Inside the seal of a slab lifter's suction pad, a mat takes the slab's pressure, keeps it from sliding when upright, and lets air reach the whole face. From the pad's centre, the seal's inner edge is 478 x 278 mm with 39 mm corners and stands 8 mm above the face when free; strainers of 20 mm diameter, flush with the face, lie 130 and 70 mm to the right, seen from behind the pad, and 100 mm down, and four recesses, 6 mm wide and 2 mm deep, run outward, to 1 mm short of the seal, from 216 mm left and right and from 116 mm above and below. An upright slab weighs 1,226 N, suction is at least 6,970 N, a factor of two is required throughout the tilt, and stone is often wet and dusty; 300 mats a year.

Friction alone carries an upright slab, so the mat is rubber: 3 mm NBR. The worst pose of the tilt needs 2 x 1,226 x √(1 + 1/μ²) newtons of suction. With 6,970 N that holds down to a coefficient of 0.38. Handbooks give only 0.2 to 0.3 for wet surfaces, and 0.2 would need 12,500 N: by these figures the mat as drawn misses the factor of two on a wet slab of 1,226 N. So wet and dusty slabs are to be tested, and until they show at least 0.38, none over 680 N (69 kg) may be tilted. That limit is to be marked on the lifter.

The mat alone offers no sure cure: a tread or another rubber may grip better, but only a test can show it. Nor is more vacuum the answer: 12,500 N over the 131,600 mm² inside the seal is 95 kPa, more than a venturi usually reaches. So the lead engineer is asked to choose: a pad of 1.8 times the area at the same vacuum, a ledge under the slab's lower edge that bears twice its weight, 2,452 N, or a lasting limit of 69 kg for tilting wet slabs.

The mat measures 470 x 270 mm and leaves a 4 mm gutter inside the seal. Without channels the slab would seal off the ports. A cross and two ovals, all 4 mm wide, are cut right through and join each other. The cross ends over the pad's recesses, which lead on to the gutter under the mat's rim.

That rim, 13 mm wide beyond the cross, and 16 mm bridges in the ovals keep the mat in one piece for handling. The two port holes are 16 mm, so they open into the outer oval yet lap the 20 mm strainers by 2 mm all round.

One steel-rule die cuts outline, channels and holes together. Double-sided tape fixes the mat.

The part in build123d (millimetres):

```python
"""Friction mat. Origin: middle of the face toward the slab; the taped face, toward the pad, lies at z = 3."""

from build123d import *

PAD_W = 520
PAD_H = 320
PAD_R = 60
MAT_T = 3
PAD_PORT = (130, -100)
SENSE_PORT = (70, -100)
MAT_INSET, MAT_PORT_D, CHANNEL_W = 25, 16, 4  # the mat laps the strainers' rims
CHANNEL_CROSS, OVAL_X, OVAL_RADII = (220, 120), 100, (50, 100)  # a cross and two ovals lead the air to the port
OVAL_BRIDGE = 20  # keeps the cut mat in one piece
SIDES = (-1, 1)
CHANNELS = [((-CHANNEL_CROSS[0], 0), (CHANNEL_CROSS[0], 0)), ((0, -CHANNEL_CROSS[1]), (0, CHANNEL_CROSS[1])),
            *[((OVAL_BRIDGE - OVAL_X, s * r), (OVAL_X - OVAL_BRIDGE, s * r)) for r in OVAL_RADII for s in SIDES]]


def pad_outline(inset, z, width=None):
    """The pad's outline set in by inset; with a width, a band."""
    with BuildSketch(Plane.XY.offset(z)) as outline:
        RectangleRounded(PAD_W - 2 * inset, PAD_H - 2 * inset, PAD_R - inset)
        if width:
            RectangleRounded(PAD_W - 2 * (inset + width), PAD_H - 2 * (inset + width), PAD_R - inset - width, mode=Mode.SUBTRACT)
    return outline.sketch


with BuildPart() as mat:
    extrude(pad_outline(MAT_INSET, 0), MAT_T)
    with BuildSketch():
        with Locations(PAD_PORT, SENSE_PORT):
            Circle(MAT_PORT_D / 2)
        for start, end in CHANNELS:
            SlotCenterPoint((Vector(start) + Vector(end)) / 2, end, CHANNEL_W)
        for r in OVAL_RADII:
            for s in SIDES:
                with BuildLine(mode=Mode.PRIVATE):
                    oval_end = CenterArc((s * OVAL_X, 0), r, -90 * s, 180)
                SlotArc(oval_end, CHANNEL_W)
    extrude(amount=MAT_T, mode=Mode.SUBTRACT)

result = mat.part
```
